- Holds the front of a pool cleaner's lid shut; the owner frees it with one finger, pushing rearward. Shutting the lid must engage it by itself.
- Datum: the faces of two screw bosses under the lid, 12 mm apart across the robot, for 2.9 mm screws.
- It catches a fixed lip, 21.5 mm wide, whose underside is 21 mm below the datum. The lip's rear face is 12 mm ahead of the screws.
- A panel edge 30.5 mm below the datum and side walls 13 mm either side of the middle limit the room.
- The lid weighs about 0.3 kg and tries to swing open when the robot hangs by its handle.
- It moves near enough straight up and down here. Chlorinated water, years of daily use.
- 30,000 a year.

A catch this lightly loaded needs no steel spring, so hook, spring and foot are one acetal moulding.

The foot is screwed under the lid, and a blade 22 mm wide and about 1.6 mm thick hangs from it. The hook reaches 1.35 mm under the lip. Over the 19.3 mm from foot to hook, that deflection strains the blade by 1.5 × 1.6 × 1.35/19.3² = 0.9 %, which acetal takes again and again. The push at the hook is about 11 N, easy for one finger. The catch is flat on top, so the lid's few newtons do not push it off.

Below its catch the hook slopes back, so the lip pushes it aside as the lid comes down. The catch stands 0.8 mm below the lip, so it always snaps in; the lid can rise by that much.

The corner under the foot, where the blade bends most, is rounded by 1 mm. The mould parts at the catch, and its core rises under the foot.

CAD program (build123d, mm):

```python
"""Latch, drawn where it stands in the robot: x points to the rear, y to the right, z up.
The faces of the lid's bosses are at z = 283, and their screws at x = -191."""

import math
from build123d import *

DRAFT = 1  # degrees, on the latch's sides; the profile gives the blade's front and back their own
WALL = 2.5
SIDES = (-1, 1)  # left, right


def slope(degrees):
    return math.tan(math.radians(degrees))


def oblong(x0, x1, y0, y1, r=0):
    return [(x0, y0, r), (x1, y0, r), (x1, y1, r), (x0, y1, r)]


def figure(corners, grow=0.0):
    """The face inside corners (x, y, radius), grown outward all round."""
    points = [Vector(x, y) for x, y, _ in corners]
    hand = math.copysign(1, sum(a.cross(b).Z for a, b in zip(points, points[1:] + points[:1])))
    ends = []
    for k, (point, (_, _, r)) in enumerate(zip(points, corners)):
        come, go = (point - points[k - 1]).normalized(), (points[(k + 1) % len(points)] - point).normalized()
        turn = math.atan2(come.cross(go).Z, come.dot(go))
        outward = Vector(come.Y + go.Y, -come.X - go.X).normalized() * hand
        point = point + outward * (grow / math.cos(turn / 2))
        r = max(r + grow * hand * math.copysign(1, turn), 0.3) if r else 0
        reach = r * abs(math.tan(turn / 2))
        ends.append((point - come * reach, point + (go - come).normalized() * (r / math.cos(turn / 2) - r), point + go * reach, r, go))
    edges = []
    for (a, middle, b, r, go), following in zip(ends, ends[1:] + ends[:1]):
        assert (following[0] - b).dot(go) > 0, f"two corner radii run into each other at {b}"
        edges += [*([Edge.make_three_point_arc(a, middle, b)] if r else []), Edge.make_line(b, following[0])]
    face = Face(Wire(edges))
    return face if face.normal_at().Z > 0 else -face


def prism(corners, start, end, draft=DRAFT, grow=0.0, on=Plane.XY):
    """An outline drawn at the level start and extruded to end. It narrows on the way; a negative draft widens it."""
    if not draft:
        return Solid.extrude(on.offset(start) * figure(corners, grow), on.z_dir * (end - start))
    less = abs(end - start) * slope(draft)
    return Solid.make_loft([(on.offset(z) * figure(corners, g)).outer_wire() for z, g in ((start, grow), (end, grow - less))], ruled=True)


def peg(x, y, d, start, end, draft=DRAFT, on=Plane.XY):
    """A round boss, or the core pin of a hole: d at the level start, narrowing toward end."""
    base = Plane(on.from_local_coords((x, y, start)), on.x_dir, on.z_dir * math.copysign(1, end - start))
    length = abs(end - start)
    return Solid.make_cone(d / 2, d / 2 - length * slope(draft), length, base) if draft else Solid.make_cylinder(d / 2, length, base)


def clearance(x, y, start, end, screw, on=Plane.XY):
    return peg(x, y, screw + 0.4, start, end, 0, on)


def mirrored(points):
    """Each point (x, y) on the left and on the right."""
    return [(x, side * y) for x, y in points for side in SIDES]


SMALL = 2.9
LEFT = Plane.XZ
CATCH_Z = 262
LATCH_FOOT_Z, LATCH_SCREWS = 283, mirrored([(-191, 6)])
LATCH_X, LATCH_T, LATCH_HALF, LATCH_HOOK, LATCH_CATCH_Z, LATCH_END_Z = -201.6, 1.5, 11, 2.7, CATCH_Z - 0.8, 254

x, back, catch = LATCH_X, LATCH_X + LATCH_T, LATCH_CATCH_Z
profile = [(x + 0.16, LATCH_FOOT_Z, 2), (LATCH_SCREWS[0][0] + 5, LATCH_FOOT_Z, 0), (LATCH_SCREWS[0][0] + 5, LATCH_FOOT_Z - WALL, 0), (back + 0.25, LATCH_FOOT_Z - WALL, 1),
           (back, LATCH_END_Z, 0), (x + 0.3, LATCH_END_Z, 0), (x + 0.2, catch - 5, 0), (x - LATCH_HOOK, catch - 0.6, 0), (x - LATCH_HOOK, catch, 0), (x, catch, 0)]
with BuildPart() as latch:
    add(prism(profile, -LATCH_HALF, LATCH_HALF, 0, on=LEFT))
    add(Solid.make_loft([(Plane.XY.offset(z) * figure(oblong(x - 9, x + 30, -LATCH_HALF, LATCH_HALF), -0.01 - abs(z - catch) * slope(DRAFT))).outer_wire()
                         for z in (LATCH_END_Z - 1, catch, LATCH_FOOT_Z + 1)], ruled=True), mode=Mode.INTERSECT)
    add([clearance(x, y, LATCH_FOOT_Z, LATCH_FOOT_Z - 3, SMALL) for x, y in LATCH_SCREWS], mode=Mode.SUBTRACT)

result = latch.part
```
